Feet and stones must be kept from the mower's blades at every cutting height. The guard therefore hangs from the cutter motor and moves with it. Datum: the disc's axis and the plane of the blades; x forward.

The motor's plastic cup has a flat underside at +23, 66 mm across. M4 threads in the motor lie behind it, on a 19 mm radius at 45° to the axes. On the same radius, at y ±19, are two screw heads 8 mm across. The disc is 198 mm across and reaches +9.5. Its hub is 46 across up to +13.5 and 16 across up to +21.5. Blade tips swing at radius 110, at 2,500 rpm.

Standing grass must enter from the front. Free room: x -115 to 170, y ±165. Behind the blades the mower's body reaches some 190 mm past their tips, 68 mm above the ground. The blades come down to 20 mm above the ground. A stone may stop one side with the mower's full push, 200 N. 40,000 a year.

The guard is wide, thin and gets knocked, so I mould it in PP-GF30: tough, light on the lift, and not troubled by wet grass.

A 3 mm roof covers the disc. It is domed, so it leaves 6.5 mm over the disc and still meets the cup at +23. The tightest place is the dome's lower edge, about 2 mm from the disc's rim. Four M4 screws pass through it and the cup into the motor. If a stone stops one side, 200 N at 128 mm gives about 340 N at each screw from the twist alone, or near 30 MPa on the plastic round it, which the glass-filled grade bears.

Along each side a hollow rail reaches 13 mm below the blades and keeps about 11 mm from their tips. At the lowest cut that leaves 7 mm above the ground. The rails are open at the top, with 2.6 mm walls and ribs outside.

In front, the roof reaches on to x 156, 11 mm above the blades, and six fins on each side hang from it. Without the six in the middle, at y ±12, ±36 and ±60, the guard would be open over 164 mm, which stops neither a foot nor a stone. Without the longer roof, the blade tips would swing 7 mm ahead of the dome. The fins keep at least 11 mm from the tips and leave gaps of 20 mm for the grass, so a smaller stone can still get in. Grass that stands up to 11 mm over the cut enters upright. Taller grass must be cut in steps, from a higher cut down. Two 9 mm holes clear the motor's own screws.

The fins at y ±84 and ±108 need the longer roof too. Under one that ended at x 99, each would hang by a root 6 mm long and 4 mm thick. A stone's 200 N, 20 mm below that root, would give 200 x 20 / (4 x 6² / 6), about 170 MPa, and PP-GF30 breaks near 80. These four and the six in the middle have roots 34 mm long, which bear about 5 MPa.

The 3 mm roof behind them would still bend too far by itself: even if 40 mm of its width helps, it would bear 200 x 21.5 / (40 x 3² / 6), about 72 MPa. So a rib 4 mm thick stands above each of these ten fins, its top 10 mm over the dome. The six in the middle run back to x 60, the other four to x 20. A rib and the plastic right under it bear 200 x 31.5 / (4 x 13² / 6), about 56 MPa, where they cross the dome, and less on the flat roof. Between the ribs and the cup the roof is bare. The ribs are tied together by the roof in front, so at least the cup's own width, 66 mm, helps there: 200 x 30.5 / (66 x 3² / 6), about 62 MPa.

The back is open, 200 mm between the rails. Only the mower's body keeps a foot away there. With the blades fully raised, 70 mm above the ground, the fins and rails stand 57 mm above it, and a toe may pass under them. So front, sides and back must all be tried with a foot probe at every cutting height before the guard is released.

The model, in CadQuery:

```python
"""Guard. x and y run from the disc's axis, z from the ground with the cutter fully raised: the plane of the blades is at z 70."""

import math
import cadquery as cq


def tan(degrees):
    return math.tan(math.radians(degrees))


def polar(radius, degrees):
    return radius * math.cos(math.radians(degrees)), radius * math.sin(math.radians(degrees))


def circle_of(radius, count, first=0):
    return [polar(radius, first + 360 * k / count) for k in range(count)]


def oblong(x0, x1, y0, y1, r=0):
    return [(x0, y0, r), (x1, y0, r), (x1, y1, r), (x0, y1, r)]


def about_x(half):
    """A whole outline from its left half, which runs from front to rear."""
    return [*half, *((x, -y, r) for x, y, r in half[::-1] if y)]


DRAFT = 1.5
FAR = 600
ROOT = 0.8
GUARD_Z, GUARD_FOOT, GUARD_WALL = 87, 57, 3
GUARD = about_x([(156, 66, 8), (128, 134, 4), (-22, 134, 30), (-80, 108, 5), (-102, 84, 12)])
RAIL = [(-76, 100, 2), (-20, 123, 30), (105, 123, 4), (105, 132.5, 4), (-22, 132.5, 36), (-80, 108, 2)]
RAIL_RIBS = range(-10, 100, 18)
COMBS = [(121, 155, 12), (121, 155, 36), (121, 155, 60), (93, 127, 84), (93, 127, 108), (103.5, 127, 128)]  # back, front, y
SPINES = [(60, 153, 12), (60, 153, 36), (60, 153, 60), (20, 125, 84), (20, 125, 108)]  # back, front, y of the ribs on the roof, above the fins
CUP_Z = 93
CUTTER_SCREWS = circle_of(19, 4, 45)
MOTOR_SCREWS = circle_of(19, 2, 90)  # they keep the motor in its cup while the guard is off


def outline(corners, inset=0, z=0, on="XY"):
    """A wire of lines and arcs through corners (x, y, radius), anticlockwise, drawn in by inset."""
    spots, ends = [cq.Vector(c[0], c[1], 0) for c in corners], []
    for k, corner in enumerate(corners):
        come = (spots[k] - spots[k - 1]).normalized()
        go = (spots[(k + 1) % len(spots)] - spots[k]).normalized()
        turn = math.atan2(come.cross(go).z, come.dot(go))
        inward = cq.Vector(-come.y - go.y, come.x + go.x, 0).normalized()
        tip = spots[k] + inward * (inset / math.cos(turn / 2))
        r = max(corner[2] - math.copysign(1, turn) * inset, 0.3) if len(corner) > 2 and corner[2] else 0
        leg = r * abs(math.tan(turn / 2))
        ends.append((tip - come * leg, tip + inward * math.copysign(r / math.cos(turn / 2) - r, turn), tip + go * leg))
    wire = cq.Workplane(on).workplane(offset=z).moveTo(ends[-1][2].x, ends[-1][2].y)
    for start, middle, end in ends:
        wire = wire.lineTo(start.x, start.y)
        if (end - start).Length > 1e-6:
            wire = wire.threePointArc((middle.x, middle.y), (end.x, end.y))
    return wire.close()


def taper(corners, z0, z1, inset=0, draft=DRAFT):
    """An outline at z0 that narrows toward z1."""
    levels = (z0, inset), (z1, inset + abs(z1 - z0) * tan(draft))
    return cq.Solid.makeLoft([outline(corners, i, z).val() for z, i in levels], True)


def twins(*shapes):
    return cq.Workplane().newObject([s for shape in shapes for s in (shape, shape.mirror("XZ"))])


def guard_dome(t):
    profile = [(0, GUARD_Z - 6), (103 - t, GUARD_Z - 6), (102 - t, GUARD_Z + 2 - t, GUARD_WALL), (60, GUARD_Z + 2 - t), (45, CUP_Z - t), (0, CUP_Z - t)]
    return outline(profile, on="XZ").revolve(360, (0, 0), (0, 1))


def guard_rail(t):
    """A side rail, or the round-bottomed room t within it."""
    rail = taper([(x, y, max(r, t + 1.4)) for x, y, r in RAIL] if t else RAIL, GUARD_FOOT + t, GUARD_Z - 3 + bool(t), t, -1)
    return cq.Workplane(obj=rail).faces("<Z").edges().fillet(1.5 * ROOT).val() if t else rail


roof = GUARD_Z - 3
ramp = outline([(-120, GUARD_FOOT), (122, GUARD_FOOT, 14), (127, GUARD_FOOT + 14, 6), (127, roof + 2), (-120, roof + 2)], on="XZ").extrude(FAR, both=True)
combs = [
    cq.Workplane(obj=taper([(x, y - 1.8), (front - 19, y - 1.8), (front, y - 1), (front, y + 1), (front - 19, y + 1.8), (x, y + 1.8)], roof, GUARD_FOOT, -0.2, 0.8))
    .intersect(ramp.translate((front - 127, 0, 0)))
    .val()
    for x, front, y in COMBS
]
ribs = [taper(oblong(x - 1, x + 1, 131, 134), roof, GUARD_FOOT + 2, draft=0.5) for x in RAIL_RIBS]
spines = [taper(oblong(x, front, y - 2.1, y + 2.1), roof - 1, GUARD_Z + 12, draft=0.5) for x, front, y in SPINES]

# the roof, with rounded roots for the rails below and the dome above
guard = (
    cq.Workplane(origin=(0, 0, roof - GUARD_WALL))
    .box(2 * FAR, 2 * FAR, GUARD_WALL, centered=(True, True, False))
    .union(twins(guard_rail(0)))
    .edges(cq.selectors.BoxSelector((-200, -200, roof - GUARD_WALL - 0.01), (200, 200, roof - GUARD_WALL + 0.01)))
    .fillet(GUARD_WALL / 2)
    .intersect(cq.Workplane(obj=taper(GUARD, roof, roof - 2 * GUARD_WALL)))
    .union(guard_dome(0))
    .edges("%CIRCLE")
    .filter(lambda e: abs(e.Center().z - roof) < 0.001 and e.radius() > 100)
    .fillet(ROOT)
)
guard = (
    guard.union(twins(guard_rail(0), *combs, *ribs, *spines))
    .cut(guard_dome(GUARD_WALL))
    .cut(twins(guard_rail(2.6)))
)
guard = guard.copyWorkplane(cq.Workplane(origin=(0, 0, CUP_Z))).pushPoints([(0, 0)]).hole(2 * 11.5)
for places, d in ((CUTTER_SCREWS, 4.5), (MOTOR_SCREWS, 9)):
    guard = guard.copyWorkplane(cq.Workplane(origin=(0, 0, CUP_Z))).pushPoints(places).hole(d)

result = guard
```
